I need the foot for a robot's welded pedestal. It joins a rolled steel shell, 636 mm outside with a 6 mm wall, to a concrete floor through M20 anchors. The shell stands centred on it and is welded on, so leave room for the weld and for 37 mm anchor washers outside the shell.

Robot and pedestal weigh about 330 kg, plus 20 kg of load. Allow a tilting moment of 4,000 N m at the floor in any direction, and 2,200 N m of twist about the vertical axis. The whole foot must stay within 850 mm across. People walk past it, so no sharp edges on top. It will be painted. We build 300 a year.

A flat ring laser-cut from 12 mm S235 welds directly to the shell and needs no tooling. Eight 22 mm holes lie on a 692 mm circle. A washer there clears the shell by 9.5 mm, which leaves room for the weld, and stays inside the 740 mm rim.

The most loaded anchor pulls 4 × 4,000 / (8 × 0.692) ≈ 2.9 kN. It acts 28 mm outside the shell. Spread over about 78 mm of plate, that bends the ring to 2,900 × 28 / 1,870 ≈ 43 MPa, which is low for S235.

The 590 mm opening leaves 17 mm of land inside the shell and saves about 26 kg compared with a full disc. The outer rim and the anchor holes are chamfered 0.4 mm on top, where hands and shoes meet them.

The part in build123d (millimetres):

```python
"""Pedestal foot."""

import math
from collections import namedtuple
from build123d import *

LEAD_IN = 0.8
EDGE_BREAK = 0.4  # chamfer of the cut edges that a hand meets
DRILL_POINT, REAM_SPARE = 140, 0.5
FOOT_OD, FOOT_ID, FOOT_T, ANCHOR_PCD = 740, 590, 12, 692


def top(z, x=0, y=0):
    return Plane((x, y, z), (1, 0, 0), (0, 0, 1))


def polar(r, angle):
    return r * math.cos(math.radians(angle)), r * math.sin(math.radians(angle))


def ring(pcd, count, start=0):
    return [polar(pcd / 2, start + 360 * k / count) for k in range(count)]


def corners(points):
    """Start, middle and end of each corner (u, v, r) of an outline: r rounds it, -r chamfers it."""
    out = []
    for before, point, after in zip(points[-1:] + points[:-1], points, points[1:] + points[:1]):
        p, r = Vector(point[:2]), point[2] if len(point) > 2 else 0
        u, v = (Vector(before[:2]) - p).normalized(), (Vector(after[:2]) - p).normalized()
        half = math.radians(u.get_angle(v)) / 2
        back = r / math.tan(half) if r > 0 else -r
        out.append((p + u * back, p + (u + v).normalized() * (r / math.sin(half) - r) if r > 0 else None, p + v * back))
    return out


def outline(points, plane=Plane.XY):
    """A sketch on the plane through these corners."""
    bends = corners(points)
    with BuildSketch(plane) as sketch:
        with BuildLine():
            for (start, middle, end), following in zip(bends, bends[1:] + bends[:1]):
                if middle:
                    ThreePointArc(start, middle, end)
                elif (end - start).length > 1e-6:
                    Line(start, end)
                if (following[0] - end).length > 1e-6:
                    Line(end, following[0])
        make_face()
    return sketch.sketch


def turned(profile, plane=Plane.XY):
    """Revolves the half section (r, z) about the plane's normal."""
    with BuildPart() as solid:
        revolve(outline(profile, Plane(plane.origin, plane.x_dir, -plane.y_dir)), Axis(plane.origin, plane.z_dir))
    return solid.part


Holes = namedtuple("Holes", "kind plane spots d depth pitch cored", defaults=(0, 0))


def hole_tools(*patterns):
    """The metal that these hole patterns take out."""
    tools = []
    for h in patterns:
        r, core = h.d / 2, (h.d - h.pitch) / 2
        point = core / math.tan(math.radians(DRILL_POINT / 2))
        pilot = h.depth + 3 * h.pitch
        side = {
            "drill": [(0, 0), (r, 0), (r, -h.depth), (0, -h.depth - point)],
            "ream": [(0, 2), (r, 2), (r, -h.depth), (r - 0.1, -h.depth), (r - 0.1, -h.depth - REAM_SPARE), (0, -h.depth - REAM_SPARE - point)],
            "tap": [(0, 2), (r, 2), (r, -h.depth), (core, -h.depth), (core, -pilot), (0, -pilot - point)],
            "bore": [(0, 0), (r + LEAD_IN, 0), (r, -LEAD_IN), (r, -h.depth), (0, -h.depth)],
            "recess": [(0, 0), (r, 0), (r, -h.depth), (0, -h.depth)],
            "sink": [(0, h.depth), (r, h.depth), (r, 0), (0, 0)],
        }[h.kind]
        tool = turned(side)
        tools += [h.plane.location * Pos(u, v) * tool for u, v in h.spots]
    return tools


def plain_holes(plane, spots, d, depth):
    return Holes("recess", plane, spots, d, depth)


ANCHOR_HOLES = plain_holes(top(FOOT_T), ring(ANCHOR_PCD, 8, 22.5), 22, FOOT_T)

with BuildPart() as foot:
    with BuildSketch():
        Circle(FOOT_OD / 2)
        Circle(FOOT_ID / 2, mode=Mode.SUBTRACT)
    extrude(amount=FOOT_T)
    add(hole_tools(ANCHOR_HOLES), mode=Mode.SUBTRACT)
    chamfer(foot.faces().sort_by(Axis.Z)[-1].edges().filter_by(lambda e: abs(2 * e.radius - FOOT_ID) > 1), EDGE_BREAK)

result = foot.part
```
